- Seals the removable bottom plate of a vacuum gripper against its plastic tray, at -0.6 bar inside and 0.06 bar of pressure during release.
- Datum: plate centre. The tray's sealing wall, 2.4 mm thick, follows an octagon of 202.4 x 62.4 mm whose corners are cut by 12 mm.
- The gap between plate and wall is 3.1 mm. It can open by a further 0.9 mm when the plate bows.
- Bosses 8 mm across stand at the four corners of a 202.4 x 62.4 mm rectangle and must stay outside the seal.
- The nearest air holes in the plate, 1.3 mm across, lie at (88, 24) and (-88, -24) and must stay open.
- The plate hangs on four corner screws, so the gasket may push it down with no more than 100 N.
- 2,000 a year.

A gap that moves by 0.9 mm is too much for a thin rubber seal. Closed-cell EPDM sponge, 5 mm thick when free, is squeezed by 1.9 mm and keeps 1 mm of squeeze at the worst bow.

The push on the plate sets the hardness. The wall squeezes a strip about 500 mm long and 2.4 mm wide, which makes 1,200 mm². A soft grade that gives 50 kPa as fitted pushes with about 60 N.

The 7 mm width leaves 2.3 mm of sponge on each side of the wall's tip, for placing by hand. It also clears the corner bosses by about 1 mm and the nearest air holes by 1.8 mm, so there is little room to make it wider.

The frame is cut from self-adhesive sheet with a steel-rule die, its corners rounded at 3 mm. Stuck to the plate, it stays in place while the plate is offered up from below.

CAD program (CadQuery, mm):

```python
"""Plate gasket."""

from math import sqrt
import cadquery as cq

PATTERN = (202.4, 62.4)
SPONGE_FREE_T = 5
SPONGE_W = 7
SPONGE_R = 3
SEAL_CUT = 12


def seal_line(grow):
    """Corners of the octagon on which tray and plate seal; it leaves the corner screws outside the vacuum."""
    x, y, cut = PATTERN[0] / 2 + grow, PATTERN[1] / 2 + grow, SEAL_CUT + grow * (2 - sqrt(2))
    half = [(x, cut - y), (x, y - cut), (x - cut, y), (cut - x, y)]
    return half + [(-u, -v) for u, v in half]


def make_plate_gasket():
    return (
        cq.Workplane("XY")
        .polyline(seal_line(SPONGE_W / 2)).close()
        .polyline(seal_line(-SPONGE_W / 2)).close()
        .extrude(SPONGE_FREE_T)
        .edges("|Z").fillet(SPONGE_R)
    )


result = make_plate_gasket()
```
